- Carries the eight rollers on which a robot's track runs along the ground.
- Datum: a point on the chassis side plate's outer face. The plate has seven M6 threads, 46 mm apart and 2 mm below the datum, the middle one beneath it. The plate ends 11 mm below the datum.
- Rollers: 42 mm across, 64.6 mm wide over their bearings, 46 mm apart, symmetric about the datum. Axes 22 mm below it, middles 49 mm out from the plate.
- Roller pins: shoulder screws with a 10 mm shoulder, 80 mm long, and 13 mm of M8 thread.
- Room: a cover begins 14 mm above the datum; another track runs 101 mm out from the plate. The track's two wheels turn in line with the rollers. The front one is 328 mm across, with its axle 311 mm ahead of the datum and 111 mm above it. The rear one is 208 mm across, with its axle 272 mm behind the datum and 61 mm above it, and slides 12 mm nearer when the track is fitted.
- Load: half of a laden 320 kg robot on one roller, 1.6 kN upward, when it crosses a stair edge.
- Mud, stones and water.
- 80 a year.

Pins held at one end only would see over 500 MPa of bending stress from 1.6 kN acting 32 mm from the inner wall. So the rail is a channel, open below, and each pin lies in both walls. It is milled from 6061-T6 on three sides, and both seats of a pin are drilled in one pass.

The inner wall is 16.6 mm thick. It takes 7 mm of each pin's shoulder and 9.6 mm of thread. The outer wall is 8 mm and the web above is 7 mm. Between the walls are 64.8 mm, which leaves the bearings 0.2 mm.

The load tips the rail with 1,600 × 0.049 = 78 N m. From the screw line to the rail's top edge is 15 mm, so the screws pull with 5.2 kN together, well within a few M6.

Seven scallops, 22 mm wide, open the outer wall between the rollers. They let mud out, and the driver in to the M6 screws behind. The rail is 346 mm long, with its upper corners cut off at a slope, so that the rear wheel still clears it by 6 mm when it slides in.

CAD program (CadQuery, mm):

```python
"""Bogie rail."""

import cadquery as cq

CLEARANCE = {3: 3.4, 4: 4.5, 5: 5.5, 6: 6.6, 8: 9}
CLEAT = 7
BAND = 6
TOOTH = 10
ROLLERS = 8
ROLLER_PITCH = 46
ROLLER_D = 42
RAIL_T = 16.6
ROLLER_Z, RAIL_Z = CLEAT + BAND + TOOTH + ROLLER_D / 2, 66
ROLLER_XS = [ROLLER_PITCH * (k - (ROLLERS - 1) / 2) for k in range(ROLLERS)]
RAIL_SCREWS, RAIL_WEB = [(ROLLER_PITCH * k, -2) for k in range(-3, 4)], (6, 13)
RAIL_OUTER = (81.4, 89.4)
ROLLER_SEAT = 7
ROLLER_HOLE = 10.1

ROLLER_AXES = [(x, ROLLER_Z - RAIL_Z) for x in ROLLER_XS]
RAIL_END, RAIL_FOOT = ROLLER_XS[-1] + 12, ROLLER_Z - RAIL_Z - 11


def rail_side(height):
    return (
        cq.Workplane("XY")
        .polyline([
            (-RAIL_END, RAIL_FOOT),
            (RAIL_END, RAIL_FOOT),
            (RAIL_END, -6),
            (RAIL_END - 19, RAIL_WEB[1]),
            (19 - RAIL_END, RAIL_WEB[1]),
            (-RAIL_END, -6),
        ])
        .close()
        .extrude(height)
        .edges("|Z")
        .fillet(8)
    )


def rail_scallops(z0, z1):
    """They let the mud out, and the driver in."""
    low, high = RAIL_FOOT - 10, RAIL_WEB[0] - 1
    return (
        cq.Workplane("XY", origin=(0, 0, z0))
        .pushPoints([(x, (low + high) / 2) for x, _ in RAIL_SCREWS])
        .rect(22, high - low)
        .extrude(z1 - z0)
        .edges("|Z")
        .fillet(9)
    )


def make_bogie_rail():
    """A channel, open below. The origin is the datum; y points up, and z out from the plate."""
    inside, outside = RAIL_OUTER
    channel = (
        cq.Workplane("XY")
        .box(2 * RAIL_END, RAIL_WEB[0] - RAIL_FOOT, inside - RAIL_T, centered=False)
        .translate((-RAIL_END, RAIL_FOOT, RAIL_T))
    )
    return (
        rail_side(outside)
        .cut(channel)
        .cut(rail_scallops(inside, outside))
        .copyWorkplane(cq.Workplane("XY"))
        .pushPoints(RAIL_SCREWS)
        .circle(CLEARANCE[6] / 2)
        .cutBlind(RAIL_T)
        .copyWorkplane(cq.Workplane("XY", origin=(0, 0, outside)))
        .pushPoints(ROLLER_AXES)
        .cboreHole(8, ROLLER_HOLE, outside - (RAIL_T - ROLLER_SEAT))
    )


result = make_bogie_rail()
```
